Design the sheet for a servomotor's rotor core, which is 65 mm long and made of 130 identical sheets.

- Shaft: a knurled seat of 32.04 mm, onto which the core's 32 mm bore is pressed. It passes on 40 N m.
- Magnets: six round the rim, bonded on, with an inside radius of 33 and an arc of 50 degrees each. They need locating round the rim. A pole carries about 1.5 mWb.
- The core is three packs of 43, 44 and 43 sheets. Each carries its own ring of magnets and must set them 6.67 degrees round from the next pack's, with a plain rod as the only gauge.
- Speed up to 4,200 rpm, so rim and bore must be concentric. Low mass and inertia are wanted.
- The press frees one piece a stroke. 390,000 sheets are needed a year.

With one free piece a stroke, a compound die suits this sheet: it cuts bore and rim together, so they are concentric. The strip is 0.5 mm M400-50A with bonding varnish.

- The rim is 66 across. Six nibs, 5.5 wide and 0.8 high, fill the 5.75 mm between neighbouring magnets and locate them.
- Six 10 mm holes lie under the middles of the poles, where the field turns outward and the ring carries least. They save 6 x 78.5 x 65 mm³ of steel, or 0.23 kg. Each leaves 4.5 mm of metal to the rim.
- Three 3 mm index holes lie at 0 and ±126.67 degrees. Each pack is turned to bring a different one onto the rod. Since the poles repeat every 60 degrees, 126.67 acts as 6.67. The extra 120 keeps the holes apart, so one sheet serves all three packs.

The model, in OpenSCAD:

```openscad
// Rotor lamination. The press frees one piece a stroke, so it has a strip of its own and doesn't come from the stator's slug

$fn = 192;

SHEET_T = 0.5;
SLOTS = 18;
SLOT_ANGLE = 360 / SLOTS;
POLES = 6;
MAGNET_ROWS = 3;
CORE_D = 66;
CORE_BORE = 32;
CORE_HOLE_D = 10;
CORE_HOLE_CIRCLE = 47;
NIB_W = 5.5;  // nibs on the core's rim locate the magnets
NIB_H = 0.8;
NIB_R = 0.3;
STAGGER = SLOT_ANGLE / MAGNET_ROWS;
PACK_TURN = 120 + STAGGER;  // a rod through one index hole of each pack sets the stagger
INDEX_D = 3;

module polar(r, angle) {
    rotate(angle) translate([r, 0]) children();
}

module rotor_lamination_sketch() {
    difference() {
        union() {
            circle(d = CORE_D);
            for (pole = [0 : POLES - 1])
                polar(CORE_D / 2, pole * 360 / POLES)
                    offset(r = NIB_R)
                        square([2 * (NIB_H - NIB_R), NIB_W - 2 * NIB_R], center = true);
        }
        circle(d = CORE_BORE);
        for (row = [-1 : 1])
            polar(CORE_HOLE_CIRCLE / 2, row * PACK_TURN)
                circle(d = INDEX_D);
        for (pole = [0 : POLES - 1])
            polar(CORE_HOLE_CIRCLE / 2, (pole + 0.5) * 360 / POLES)
                circle(d = CORE_HOLE_D);
    }
}

linear_extrude(height = SHEET_T) rotor_lamination_sketch();
```
